The last link of a robot arm carries the tool flange, a camera and an operator's button. Peak torque is 70 N m; protection is IP54. Heights run from its joint end toward the tool.

- Joint: a spigot 75.94 mm across and 11 mm long enters it. Eight radial M3 screws sit at height 5, the first at 22.5°. A cover ring of 85 mm bore, 9.6 mm wide, hides them.
- Tool flange: 90 mm across, face at 54, with a 63.94 mm pilot 1.5 mm long. Six M3 screws on a 74 mm circle, the first at 30°.
- A clear ring, 84.3 to 90 mm across and 3.6 mm wide, lies beside the flange, bedded in clear silicone. Lamps on a 60 mm board inside must light it.
- At height 31: a button M12 × 1 at 245° and a socket M8 × 1 at 65°, both with flat seats 16 mm across.
- Camera at 180°, saddled on a 90 mm cylinder: M3 threads at 19 and 41, a 3 mm cable with a 4.5 mm plug at 30.
- 150 a year.

Both ends must be true to one axis, and the rest is holes. So it is turned from 6061 hollow bar, then milled, drilled and painted. A casting would need a pattern and nearly the same machining.

The joint end is a 76 mm socket, 12 mm deep, with an 85 mm seat outside for the cover ring. The rest is a 90 mm cylinder with a 64 mm bore, which takes the flange's pilot and clears the board. The 13 mm wall gives the camera's screws and both fittings long threads.

At the tool end a step, 84 mm across and 4 mm wide, holds the clear ring. The flange's screws then have 3.5 mm of metal on each side. At 70 N m each sees 70/0.037/6 = 315 N across it.

Six slots, 6 mm wide and 3.5 mm deep, run out through that end between the screws and let the light reach the ring. They also open the inside to dust and splashes, so the ring's silicone must close all six. The button and the socket sit on 16 mm spot faces, so their seals lie flat on the round body.

The part in build123d (millimetres):

```python
"""Tool head. Its joint end is at z = -49 and its tool end at z = -103: a height h from the joint end lies at z = -49 - h."""

import math
from dataclasses import dataclass
from build123d import *

CLEAR = {2: 2.4, 3: 3.4, 4: 4.5, 5: 5.5, 6: 6.6, 8: 9, 10: 11}  # clearance holes, ISO 273
SUNK_HEAD = {3: 6.72, 4: 8.96, 5: 11.2, 8: 17.92}  # ISO 10642
SUNK = 0.4  # countersunk heads lie this far under the face
LEAD_IN = 0.5
SHEET = 3.04
BOARD = 1.6


@dataclass(frozen=True)
class Seam:
    """A spigot in a socket, held by a ring of radial countersunk screws under a band."""

    seat: float  # the socket's outside, where the band lies
    bore: float
    inside: float  # of the spigot
    width: float
    count: int
    m: int
    screw: int  # length

    @property
    def row(self):
        """From the socket's end to the screws."""
        return self.m + 2

    @property
    def spigot(self):
        return self.width + 1


SMALL_SEAM = Seam(seat=85, bore=76, inside=62, width=10, count=8, m=3, screw=10)


@dataclass(frozen=True)
class Reducer:
    """A hollow strain wave unit with its own crossed roller bearing, to the bolt circles and ratings of the SHG series; size 17 in a short build."""

    size: int
    ratio: int
    flange: tuple  # diameter, thickness, bolt circle
    body: tuple  # diameter, depth behind the flange
    output: tuple  # diameter, height before the flange's seat, bolt circle, pilot bore
    shaft: tuple  # diameter, bore
    inlet: tuple  # the input end: diameter, bolt circle, thread
    m: int  # flange and output screws
    output_screws: int
    torque: tuple  # N m: rated, largest average, peak
    grams: tuple  # housing, output, input shaft


@dataclass(frozen=True)
class Motor:
    """A frameless torque motor of a standard diameter, stacked and wound to order for 48 V."""

    d: float
    stack: float
    winding: float  # height of the end windings
    gap_d: float
    bore: float
    slots: int
    torque: float
    rpm: int
    amps: int
    grams: tuple  # stack, windings, rotor


INLET_OUT = 7
RUN_GAP = 1  # between a housing's mouth and the flange that turns before it
STAR_T = 2
SHIM_T = 0.5
DISC_T = 0.61
LINING_T = 0.5
WAVE_H = 1.1
RETAINER_T = 1
RETAINER_LAND = 1
READER = (12, 16, 2)
READER_GAP = 0.6
PIN_REACH = 1.7
PLATE_UP = 12


@dataclass(frozen=True)
class Joint:
    """One size of joint. z is its axis, 0 at the side port, which points along +x; the output looks down, the cap up."""

    name: str
    d: float
    wall: float
    mouth: float  # z of the housing's open end
    top: float  # z of the cap's face
    taper: float  # the cap's radius is this much less than the barrel's
    edge: float  # radius of the cap's edge
    rim: tuple  # z of the housing's slanted rim: opposite the port, half way, at the port
    cap_rim: tuple
    slide: float  # width of the dark ring at the mouth
    seam: Seam
    reducer: Reducer
    motor: Motor
    bearing: tuple  # the rotor's rear bearing: bore, outside, width
    ledge: tuple  # bore and thickness of the ledge that carries the core
    carrier: tuple  # thickness of its flange, diameter of its can
    web: float  # of the output flange
    sink: float  # the reducer stands this deep in the output flange
    tube: tuple  # the cable tube: its journals, its body, its bore
    tube_bearing: tuple  # at its tail: bore, outside, width
    shaft_bore: float
    star_r: float
    clutch: tuple  # outside of the brake star's slip clutch, and newtons of its wave spring
    release: int  # length of the thumb screw in the brake pin
    plate_r: float  # where the rear plate's standoffs stand
    lead: float  # hole for the motor's leads
    posts: tuple  # of board and cap: radius, angle from the port, thread, the two lengths
    board_r: float
    screws: tuple  # lengths at the reducer's flange, at its output, in the cap

    r = property(lambda j: j.d / 2)
    face = property(lambda j: j.mouth - RUN_GAP - j.sink)  # the reducer's output face
    shoulder = property(lambda j: j.mouth - j.slide)  # where the next socket ends
    seat = property(lambda j: j.face + j.reducer.output[1])  # the reducer's flange
    ledge_z = property(lambda j: j.seat + j.carrier[0])
    body_end = property(lambda j: j.seat + j.reducer.body[1])
    inlet_z = property(lambda j: j.body_end + INLET_OUT)
    stack_z = property(lambda j: j.body_end + j.motor.winding + 1.5)
    wall_z = property(lambda j: j.stack_z + j.motor.stack + j.motor.winding + 1.5)  # the carrier's rear wall
    back = property(lambda j: j.wall_z + j.bearing[2])
    star_z = property(lambda j: j.back + SHIM_T + DISC_T + LINING_T)
    wave_z = property(lambda j: j.star_z + STAR_T + LINING_T + DISC_T)
    retainer_z = property(lambda j: j.wave_z + WAVE_H)
    step_z = property(lambda j: j.retainer_z + RETAINER_T + RETAINER_LAND)  # the rotor encoder's ring
    plate_z = property(lambda j: j.back + PLATE_UP)
    plate_top = property(lambda j: j.plate_z + SHEET)
    ring_z = property(lambda j: j.plate_top + READER[2] + READER_GAP)  # the output encoder's ring
    board_z = property(lambda j: j.plate_top + j.posts[3])
    post_top = property(lambda j: j.board_z + BOARD + j.posts[4])
    pin_r = property(lambda j: j.star_r - PIN_REACH)
    lead_r = property(lambda j: j.motor.d / 2 - j.lead / 2 - 0.1)
    notch_x = property(lambda j: j.carrier[1] / 2 - 1)  # the cables pass plate and board beyond this
    post_angles = property(lambda j: (j.posts[1], 180 - j.posts[1], 180 + j.posts[1], -j.posts[1]))


SMALL = Joint(
    "Small", d=90, wall=3.5, mouth=-45, top=63, taper=2, edge=6, rim=(1, 29, 47), cap_rim=(16, 36, 50), slide=4, seam=SMALL_SEAM,
    reducer=Reducer(17, 100, flange=(80, 7, 74), body=(64, 20), output=(54, 20, 40, 29), shaft=(24, 19), inlet=(32, 25.5, 3), m=3, output_screws=12, torque=(31, 51, 70), grams=(450, 150, 80)),
    motor=Motor(d=60, stack=12, winding=4.5, gap_d=45, bore=37, slots=18, torque=0.62, rpm=3000, amps=6, grams=(95, 50, 50)),
    bearing=(35, 47, 7), ledge=(68, 7), carrier=(3, 67), web=6, sink=5, tube=(15, 17.46, 13), tube_bearing=(15, 21, 4), shaft_bore=31.5, star_r=24.2, clutch=(40, 32), release=10, plate_r=29.5, lead=4,
    posts=(33, 45, 3, 10, 8), board_r=37.5, screws=(16, 10, 8))
HEAD_END = -103
HEAD_BORE = 64
HEAD_SCREWS = (74, 6)
LIGHT_W, LIGHT_D, LIGHT_SLOT = 4, 84, (6, 3.5)
BUTTON_AT = 245
BUTTON_D = 12
PLUG_D = 8
SPOT_FACE = 16
FITTING_Z = -80
POD_NECK = (30, 40, -79)
POD_SCREWS = (-68, -90)
POD_CABLE = 6
DOWN = (Align.CENTER, Align.CENTER, Align.MAX)


def outline(points, plane=Plane.XZ):
    """A closed sketch through the points; a third number rounds that corner."""
    with BuildSketch(plane) as sketch:
        Polygon(*[p[:2] for p in points], align=None)
        for x, y, radius in (p for p in points if len(p) > 2):
            fillet(sketch.vertices().sort_by_distance((x, y, 0))[0], radius)
    return sketch.sketch


def polar(radius, angle, z=0):
    return Vector(radius * math.cos(math.radians(angle)), radius * math.sin(math.radians(angle)), z)


def on_circle(radius, angles, z=0):
    return [Pos(polar(radius, angle, z)) for angle in angles]


def evenly(count, start=0):
    return [start + 360 * k / count for k in range(count)]


def radial(radius, angle, z):
    """A place on a cylinder about z, looking out."""
    return Rot(0, 0, angle) * Pos(radius, 0, z) * Rot(0, 90, 0)


def seam_places(seam, radius, end, way=1):
    """The screws of a seam whose socket ends at z = end and opens along way."""
    return [radial(radius, angle, end - way * seam.row) for angle in evenly(seam.count, 180 / seam.count)]


def countersink(m, places, depth):
    """Clearance holes for countersunk screws, down from each place."""
    top, hole = SUNK_HEAD[m] / 2 + SUNK, CLEAR[m] / 2
    with BuildPart(mode=Mode.PRIVATE) as cutter:
        revolve(outline([(0, 0.2), (top + 0.2, 0.2), (hole, hole - top), (hole, -depth), (0, -depth)]), Axis.Z)
    with Locations(*places):
        add(cutter.part, mode=Mode.SUBTRACT)


def socket_holes(seam, end, way=1, at=Location()):
    countersink(seam.m, [at * place for place in seam_places(seam, seam.seat / 2, end, way)], (seam.seat - seam.bore) / 2 + 1)


def socket_line(seam, end, way=1):
    """Radius and z round a socket, from the root of the band's seat over the end to the bottom of the bore."""
    seat, bore = seam.seat / 2, seam.bore / 2
    return [(r, end - way * back) for r, back in ((seat, seam.width), (seat, 0), (bore + LEAD_IN, 0), (bore, LEAD_IN), (bore, seam.spigot + 1))]


def drill(d, places, depth=1000):
    """Holes down from each place."""
    with Locations(*places):
        Cylinder(d / 2, depth, align=DOWN, mode=Mode.SUBTRACT)


FLIP = Rot(180, 0, 0)


def tool_head_section():
    line, r = socket_line(SMALL_SEAM, SMALL.shoulder), SMALL.r
    return [(r, line[0][1]), *line, (HEAD_BORE / 2, line[-1][1]), (HEAD_BORE / 2, HEAD_END + LEAD_IN), (HEAD_BORE / 2 + LEAD_IN, HEAD_END), (LIGHT_D / 2, HEAD_END), (LIGHT_D / 2, HEAD_END + LIGHT_W), (r, HEAD_END + LIGHT_W)]


def head_screws():
    return on_circle(HEAD_SCREWS[0] / 2, evenly(HEAD_SCREWS[1], 180 / HEAD_SCREWS[1]), HEAD_END)


def fittings():
    """Thread and seat of the teach button and of the tool socket."""
    return [(d, radial(SMALL.r - 1.5, angle, FITTING_Z)) for d, angle in ((BUTTON_D, BUTTON_AT), (PLUG_D, BUTTON_AT + 180))]


wall = SMALL.r - HEAD_BORE / 2 + 1
with BuildPart() as part:
    revolve(outline(tool_head_section()), Axis.Z)
    socket_holes(SMALL_SEAM, SMALL.shoulder)
    drill(3, [at * FLIP for at in head_screws()], 8)
    with BuildSketch(Plane.XY.offset(HEAD_END)):  # ways for the light
        with PolarLocations(HEAD_SCREWS[0] / 2, HEAD_SCREWS[1]):
            Rectangle(2 * wall, LIGHT_SLOT[0])
    extrude(amount=LIGHT_SLOT[1], mode=Mode.SUBTRACT)
    for d, seat in fittings():
        drill(d, [seat], wall)
        drill(SPOT_FACE, [seat * FLIP])
    drill(3, [radial(SMALL.r, 180, z) for z in POD_SCREWS], wall)
    drill(POD_CABLE + 0.5, [radial(SMALL.r, 180, POD_NECK[2])], wall)

result = part.part
```
